Each arm of a folding drone swings on one pin, which also clamps the hinge so that friction holds the arm.

- The pin passes two outer cheeks and two knuckles between them, all bored 5 mm. The cheeks are 32 mm over their outer faces, their inner faces about 23 mm apart. The knuckles are each 6.5 mm thick and 22 mm over their outer faces. Between each knuckle and its cheek lies a brass shim, 9 mm across, 1 mm thick and bored 5.1 mm, sunk 0.5 mm into the knuckle.
- An M3 × 6 screw with a 7 mm conical spring washer, 0.6 mm thick, enters one end. It pulls the cheeks together with about 1450 N and may need to draw them in by up to 0.6 mm.
- The pin must be held still while that screw is turned.
- Worst side load: 3.2 kN, shared by the two cheeks, when a folded arm is pushed by hand.
- A quarter turn at each folding, outdoors.
- 1,200 a year.

The pin is a bolt as well as an axle, so it needs a head, a thread and a strong core. It is turned from quenched and tempered 42CrMo4 and nickel-plated against rust.

The shank is 4.95 mm in diameter, for a running fit in the 5 mm bores. It is 31.4 mm long, 0.6 mm less than the cheeks' width, so the screw and washer pull on the cheek and not on the pin's end.

The M3 thread is 7.5 mm deep and runs past one shear plane. There the section is 19.2 − 7.1 = 12 mm², and 1.6 kN gives about 133 MPa of shear, modest for this steel. The 1450 N clamp adds about 120 MPa of tension.

Bending is the harder test. From the middle of a cheek's bore to the middle of its knuckle's is 6.3 mm, so 1.6 kN makes 10 N m. On the solid shank, with its 11.9 mm³, that is about 840 MPa, and the clamp adds 75 MPa. The screw's end is worse, for the thread stops only 0.4 mm short of the knuckle's middle. There 9.4 N m on 10.3 mm³ makes about 910 MPa, and the clamp adds 120 MPa. Soft-annealed 42CrMo4 yields at about 400 MPa and would stay bent. The bar must therefore be bought quenched and tempered, with a yield point of at least 900 MPa. At the thread's end 1030 MPa is still past that, so the pin's skin yields a little under the worst load, but the whole section there gives way only at about 14 N m.

A 7 × 1.5 mm head bears on the other cheek. Its slot, 1 mm wide and 0.8 mm deep, takes a screwdriver that holds the pin while the friction is set.

CAD program (CadQuery, mm):

```python
"""Pivot pin. Slotted head under z = 0; the far end is tapped for the screw that sets the hinge's friction."""

import cadquery as cq

M3 = 3
M3_CORE = 2.5
TAP_DEPTH, CORE_DEPTH = 7.5, 9.5  # blind M3 holes
EDGE = 0.3  # broken edges of turned pieces
BLOCK_W = 32
PIVOT_D = 5
PIVOT_PLAY = 0.05
PIVOT_HEAD, PIVOT_SLOT = (7, 1.5), (1, 0.8)
PIVOT_DRAW = 0.6
PIVOT_L = BLOCK_W - PIVOT_DRAW


def tapped_blind():
    """The room of a blind M3 hole, from z = 0 down."""
    return (
        cq.Workplane("XY")
        .circle(M3 / 2)
        .extrude(-TAP_DEPTH)
        .union(cq.Workplane("XY").circle(M3_CORE / 2).extrude(-CORE_DEPTH))
    )


head_d, head_h = PIVOT_HEAD
slot_w, slot_h = PIVOT_SLOT
head = cq.Workplane("XY").circle(head_d / 2).extrude(-head_h)
slot = (
    cq.Workplane("XY", origin=(0, 0, -head_h))
    .rect(2 * head_d, slot_w)
    .extrude(slot_h)
)
pin = (
    cq.Workplane("XY")
    .circle((PIVOT_D - PIVOT_PLAY) / 2)
    .extrude(PIVOT_L)
    .union(head)
    .faces("<Z or >Z")
    .edges()
    .chamfer(EDGE)
    .cut(slot)
    .cut(tapped_blind().translate((0, 0, PIVOT_L)))
)

result = pin
```
